Please design the blade for a drone's lower rotor, two to a craft, 10 a year plus spares. The rotor turns anticlockwise seen from above, at up to 2,100 rpm, and each blade should then lift 0.95 N. Spin pulls it with 23 N.

Measure from the folding axis, which is 22 mm from the mast. The blade swings freely on a 3.2 mm bush, between two jaws 2.7 mm apart, and must fold about 90° either way. The upper jaw reaches 14.5 mm out; the lower one is 7 mm wide and ends round the axis at 3.5 mm. They join 7.7 mm inboard of the axis.

The last 12 mm, from 141 to 153 mm, are a separate tip cap, with a glue socket 8.2 mm wide and 7.5 mm deep that follows the blade's section.

The blade will strike walls, so it should be quick to replace and easy to see.

At this number, with spares, printing is the obvious way. I print in solid orange ABS, standing on the leading edge, so that the beads run from root to tip along the 23 N pull.

The root is a disc 11 mm across and 2.5 mm thick, 0.2 mm less than the jaws' gap, with a hole drilled to 3.3 mm. Across that hole 19 mm² remain, or 1.2 MPa. Above the disc the blade is cut away to a radius of 15.5 mm, so that the long jaw stays clear in the fold; underneath, a 7.6 mm wide recess clears the short one.

The section is cambered by 6%. The chord is widest at 21 mm, 26 mm, and falls to 13.5 mm at the cap. The pitch falls from 20° to 16°, because the tip moves faster. Thickness goes from 2.6 to 1.2 mm, which keeps the pull low but makes the outer blade easy to break.

A tenon 8 mm wide and 7 mm long takes the cap.

The model, in build123d:

```python
"""Lower blade."""

from math import cos, radians, sin
from build123d import *

REAM_STOCK = 0.01  # a printed hole that fits lies this much under the drill or reamer that sizes it
ROTOR_R, FOLD_R = 175, 22
BLADE_L = ROTOR_R - FOLD_R
PAD_D, PAD_T = 11, 2.5
PIVOT_HOLE_D = 3.3
CAP_L = 12
TENON_L = 7
TENON_W = 8
CAP_X = BLADE_L - CAP_L
CAMBER, EDGE_T = 0.06, 0.9
BLADE_ROWS = [(-3, 5.5, -0.2, 9.5, 1, 1.5), (5, 7.5, -0.8, 16, 1, 3.2), (21, 7.5, 0.8, 26, 20, 2.6), (CAP_X, 5, -3, 13.5, 16, 1.2)]
JAW_TIP_R = 36.5
UNDER_JAW_W = 7
UP = (Align.CENTER, Align.CENTER, Align.MIN)
DOWN = (Align.CENTER, Align.CENTER, Align.MAX)
CUT = Mode.SUBTRACT


def aerofoil(x, y, z, chord, pitch, thick, more=0):
    """A cambered section with a round nose; more thickens it all round."""
    plane = Plane((x, y, z), x_dir=(0, -cos(radians(pitch)), -sin(radians(pitch))), z_dir=(-1, 0, 0))
    stations = [(0.04, 0.35), (0.15, 0.85), (0.3, 1), (0.5, 0.85), (0.75, 0.45), (1, 0)]
    rise = lambda s: 4 * CAMBER * chord * s * (1 - s)
    side = lambda way: [(s * chord + more * (s == 1), rise(s) + way * ((EDGE_T + (thick - EDGE_T) * full) / 2 + more)) for s, full in stations]
    top, under = side(1), side(-1)
    with BuildSketch(plane) as section:
        with BuildLine():
            Spline(top)
            Line(top[-1], under[-1])
            Spline(under[::-1])
            ThreePointArc(under[0], (-more, 0), top[0])
        make_face()
    return section.sketch


def tip_row(x):
    """The blade's section, carried on past its last row."""
    a, b = BLADE_ROWS[-2:]
    return [p + (q - p) * (x - a[0]) / (b[0] - a[0]) for p, q in zip(a, b)]


def tip_middle(x):
    _, y, _, chord, pitch, _ = tip_row(x)
    return y - chord * cos(radians(pitch)) / 2


with BuildPart() as blade:
    loft([aerofoil(*row) for row in [*BLADE_ROWS[:-1], tip_row(CAP_X + TENON_L)]], ruled=True)
    with BuildSketch():  # tenon for the tip cap
        with Locations((CAP_X + TENON_L, tip_middle(CAP_X))):
            Rectangle(2 * TENON_L, 3 * TENON_W)
            Rectangle(2 * TENON_L, TENON_W, mode=CUT)
    extrude(amount=PAD_D, both=True, mode=CUT)
    Cylinder(PAD_D / 2, PAD_T)
    with Locations((0, 0, PAD_T / 2)):  # room for the jaws
        Cylinder(JAW_TIP_R - FOLD_R + 1, PAD_T, align=UP, mode=CUT)
    with Locations((0, 0, -PAD_T / 2)):
        Box(UNDER_JAW_W + 0.6, 2 * PAD_D, PAD_T, align=DOWN, mode=CUT)
    Hole((PIVOT_HOLE_D - REAM_STOCK) / 2)

result = blade.part
```
